The sheet top of a machine cabinet comes off so that a hoist can lower a transformer in. Four of these supports, one in each corner, hold the top's screws.

- Each sits in the corner between a side rail's inner face and an end panel's inner face, which meet at a right angle.
- The M6 × 12 screw's axis is 25 mm from both faces. It comes from above through a 0.7 mm washer and the 3 mm top.
- The top's underside rests on the support, 2 mm above the rail's upper edge.
- The load is a quarter of the top's 3 kg and the pull of the screw.
- In the corners the transformer passes 99 mm from the end panel; stay within 90 mm of it.
- The inside of the cabinet is closed in later, so no loose nut can be held there.
- Quantity: 1,200 a year.

Since nobody can hold a nut under the top, the lug itself carries the thread. It is a 40 × 40 mm piece of 6 mm S235 flat bar, sawn, drilled and tapped M6. Six millimetres gives a thread as long as the screw's diameter, ample for a 3 kg top. The screw reaches 8.3 mm below the top's underside, so it uses the whole thread.

The hole is 5 mm off centre both ways. That puts it 25 mm from the two edges that lie against rail and panel, and leaves 15 mm from its axis to the free edges. The lug is welded to the rail, and at 40 mm long it stays well out of the transformer's way. It is coated together with the cabinet.

CAD program (FreeCAD, mm):

```python
"""Top lug."""

import FreeCAD as App
import Part
from FreeCAD import Vector

TOP_LUG = 40
TOP_SCREW_IN = 25
RAIL_T = 6

TOP_LUG_HOLE = (TOP_LUG / 2 - TOP_SCREW_IN,) * 2

lug = Part.makeBox(TOP_LUG, TOP_LUG, RAIL_T, Vector(-TOP_LUG / 2, -TOP_LUG / 2, 0))
bore = Part.makeCylinder(6 / 2, RAIL_T, Vector(*TOP_LUG_HOLE, 0))

result = lug.cut(bore)
Part.show(result)
```
